Twelve coils are wound straight onto a servo motor's stator teeth. This part keeps the wire off the iron at each end of the pack, and off the aluminium shield outside. Heights are from the iron's end face.

Teeth are 13 mm wide, every 30°, and run from radius 50.5 to slot floors 66 mm out, square to each tooth. Wire fills radius 53.2 to 65.7; over its seat it builds up 6.2 mm at the inside and 9.5 at the outside. Slot liners stand 3 mm out beside the teeth. The rotor, radius 49.8, must pass. The shield's walls and bosses come within 67.7 mm of the axis, measured square to the teeth, and leave 18 mm of height. At one end a plug socket hooks over the outside, 67.3 mm out and 14.5 up.

480 V supply, winding at up to 155 °C, then an epoxy bake at 150 °C. 24,000 a year.

Heat, voltage and winding pull point to a stiff, hot-running plastic: PPS with 40% glass, moulded as one ring so that all twelve teeth are covered in one move.

Each tooth gets a saddle 5 mm high with 2 mm edges, so the wire bends without a sharp corner. On that seat the coil's top lies 11.2 mm up at the inside and 14.5 at the outside. The fences follow it: 11 mm inside, 14.5 outside, both 1.3 mm thick at the base.

The outer fence is one twelve-sided wall, 67.3 mm out, square to every tooth like the slot floors. It shields the coils and gives the socket its edge. The inner fences start at radius 51, clear of the rotor.

Solid saddles would sink and warp, so they are hollowed from the flat underside to 1.6 mm walls. The fences have 0.6° of draft.

The model, in build123d:

```python
"""End insulator. A fence between the coils' heads and the shield, which carries a hollow saddle and an inner fence for each tooth."""

from math import cos, radians, sin, tan
from build123d import *

SLOTS = 12
TOOTH_W = 13
YOKE_AT = 66
RIDGE_R = 2
HALF_PITCH = 180 / SLOTS
SADDLE_H, SADDLE_R, SADDLE_WALL = 5, 2, 1.6
FENCE_H, OUTER_FENCE_H, FENCE_T, FENCE_IN, FENCE_ARC, FENCE_DRAFT = 11, 14.5, 1.3, 51, 22, 0.6


def polar(r, angle):
    return r * cos(radians(angle)), r * sin(radians(angle))


def rounded(corners):
    """A face through corners (x, y) or (x, y, radius)."""
    with BuildSketch() as face:
        Polygon(*[c[:2] for c in corners], align=None)
        for radius in sorted({c[2] for c in corners if len(c) > 2}):
            spots = [Vector(c[:2]) for c in corners if c[2:] == (radius,)]
            fillet([v for v in face.vertices() if any((Vector(v) - s).length < 1e-4 for s in spots)], radius)
    return face.sketch


def drafted(sketch, start, end, angle, tip_r=0):
    """A prism that narrows from z = start to z = end, where its edge may be rounded."""
    with BuildPart() as solid:
        with BuildSketch(Plane.XY.offset(start)):
            add(sketch)
        extrude(amount=end - start)
        walls = [face for face in solid.faces() if abs(face.normal_at().Z) < 0.5]
        draft(walls, Plane((0, 0, start), z_dir=(0, 0, end - start)), angle)
        if tip_r:
            fillet(solid.edges().group_by(Axis.Z)[-1 if end > start else 0], tip_r)
    return solid.part


def lean(length, angle):
    return abs(length) * tan(radians(angle))


def saddle_hollow():
    near, far, half = FENCE_IN + 2, YOKE_AT - 1.2, TOOTH_W / 2 - SADDLE_WALL
    return drafted(rounded([(near, -half, 1), (far, -half, 1), (far, half, 1), (near, half, 1)]), 0, SADDLE_H - SADDLE_WALL, 1, 0.6)


def fence_section(reach):
    """Twelve sides, one square to each tooth and that far from the axis."""
    return rounded([(*polar(reach / cos(radians(HALF_PITCH)), (2 * k + 1) * HALF_PITCH), RIDGE_R + reach - YOKE_AT) for k in range(SLOTS)])


half, taper = TOOTH_W / 2, lean(OUTER_FENCE_H, FENCE_DRAFT)
top = half - lean(SADDLE_H, 1)
with BuildPart() as tooth:
    with BuildSketch(Plane.YZ.offset(FENCE_IN + 0.4)):
        add(rounded([(-half, 0), (half, 0), (top, SADDLE_H, SADDLE_R), (-top, SADDLE_H, SADDLE_R)]))
    extrude(amount=YOKE_AT - FENCE_IN + 0.1)
    with BuildSketch() as inner:
        Polygon((0, 0), polar(YOKE_AT, -FENCE_ARC / 2), polar(YOKE_AT, FENCE_ARC / 2), align=None)
        Circle(FENCE_IN + FENCE_T, mode=Mode.INTERSECT)
        Circle(FENCE_IN, mode=Mode.SUBTRACT)
    add(drafted(inner.sketch, 0, FENCE_H, FENCE_DRAFT))
    add(saddle_hollow(), mode=Mode.SUBTRACT)
with BuildPart() as insulator:
    add(drafted(fence_section(YOKE_AT + FENCE_T), 0, OUTER_FENCE_H, FENCE_DRAFT))
    add(drafted(fence_section(YOKE_AT + taper), OUTER_FENCE_H, 0, FENCE_DRAFT), mode=Mode.SUBTRACT)
    with PolarLocations(0, SLOTS):
        add(tooth.part)

result = insulator.part
```
